100 A has to get from the lower contact of a fuse cutout to its cable clamp, and this part takes it there. It does not flex in use and carries no load, because a steel strap supports it all the way.

Datum is the lower arm bolt, M10, at the underside of the contact's silvered tail. The tail is 40 mm wide and begins 16.5 mm outward of the bolt. The strap, 40 wide and 4.76 thick, follows underneath. It turns down with an inside radius of 6.8 mm into a leg that leans 6 degrees back outward. The part lies on the outside of that bend.

The M10 clamp bolt crosses the leg 16.7 mm inward and 39.9 below; the clamp's jaw is 32 mm long. The strap turns away again 12.7 mm beyond this bolt. Hinge walls 40.8 mm apart stand beside the arm bolt.

It hangs in the open, wet or dry, up to 45 °C. Plan for 20,000 a year.

Since the strap does the carrying, I can choose purely for conduction: ETP copper, stamped and bent, tinned against weather and for the bolted joints.

A section of 40 × 1.21 mm gives 48 mm², or 2.1 A/mm² at 100 A. Beside an 11 mm bolt hole 35 mm² remain, or 2.8 A/mm², so the joints do not become hot spots. The 40 mm width matches the contact's tail and the strap, and leaves 0.4 mm to each hinge wall.

The bend's inside radius is 11.6 mm, which is the strap's 6.8 plus its thickness, so the two nest without a gap. The leg ends where the strap turns away again, about 3 mm short of the jaw's end, so the jaw presses on about 29 mm of copper. The end corners have 3 mm radii.

CAD program (FreeCAD, mm):

```python
"""Lower strip."""

import FreeCAD as App
import Part
from FreeCAD import Vector
from math import cos, radians, sin, tan


def step(start, length, angle):
    """The point that lies a length from start, at an angle from +x."""
    return start + Vector(length * cos(radians(angle)), 0, length * sin(radians(angle)))


BOLT_HOLE = 11
STRAP_T, STRAP_R, STRAP_CORNER = 4.76, 6.8, 3
STRAP_W = 40
COPPER_T = 1.21
LOWER_KNEE = 20.5
LOWER_SLANT = 6
LOWER_CLAMP = 36.5
LOWER_LAP = -15
JAW_L = 32

DOWN = -90 - LOWER_SLANT
STRAP_KNEE = Vector(LOWER_KNEE, 0, -COPPER_T - STRAP_T / 2)
STRIP_KNEE = Vector(LOWER_KNEE + (STRAP_T + COPPER_T) / 2 * tan(radians(-DOWN / 2)), 0, -COPPER_T / 2)
LOWER_STRIP = [Vector(LOWER_LAP, 0, STRIP_KNEE.z), STRIP_KNEE, step(STRIP_KNEE, LOWER_CLAMP + JAW_L / 2, DOWN)]
LOWER_BOLT = step(STRAP_KNEE, LOWER_CLAMP, DOWN)


def strip(path, thickness, width, inner, corner=STRAP_CORNER):
    """A bent strip with rounded ends."""
    start, knee, end = path
    outer = inner + thickness
    middle = inner + thickness / 2
    centre = knee - Vector(middle * tan(radians(-DOWN / 2)), 0, middle)

    # The edge view of the strip
    top = [step(centre, outer, 90 + a) for a in (0, DOWN / 2, DOWN)]
    bottom = [step(centre, inner, 90 + a) for a in (0, DOWN / 2, DOWN)]
    start_top = start + Vector(0, 0, thickness / 2)
    start_bottom = start - Vector(0, 0, thickness / 2)
    end_top = step(end, thickness / 2, 90 + DOWN)
    end_bottom = step(end, -thickness / 2, 90 + DOWN)
    profile = Part.Wire([
        Part.LineSegment(start_top, top[0]).toShape(),
        Part.Arc(*top).toShape(),
        Part.LineSegment(top[2], end_top).toShape(),
        Part.LineSegment(end_top, end_bottom).toShape(),
        Part.LineSegment(end_bottom, bottom[2]).toShape(),
        Part.Arc(*bottom[::-1]).toShape(),
        Part.LineSegment(bottom[0], start_bottom).toShape(),
        Part.LineSegment(start_bottom, start_top).toShape(),
    ])
    profile.translate(Vector(0, -width / 2, 0))
    part = Part.Face(profile).extrude(Vector(0, width, 0))

    ends = [p + Vector(0, y, 0) for p in (start, end) for y in (-width / 2, width / 2)]
    edges = [e for e in part.Edges if any((e.CenterOfMass - p).Length < 0.01 for p in ends)]
    return part.makeFillet(corner, edges)


copper = strip(LOWER_STRIP, COPPER_T, STRAP_W, STRAP_R + STRAP_T)
lap_hole = Part.makeCylinder(BOLT_HOLE / 2, 2 * STRAP_T, Vector(0, 0, -STRAP_T))
clamp_hole = Part.makeCylinder(BOLT_HOLE / 2, 2 * STRAP_T, LOWER_BOLT, step(Vector(0, 0, 0), 1, 90 + DOWN))

result = copper.cut(lap_hole).cut(clamp_hole)
Part.show(result)
```
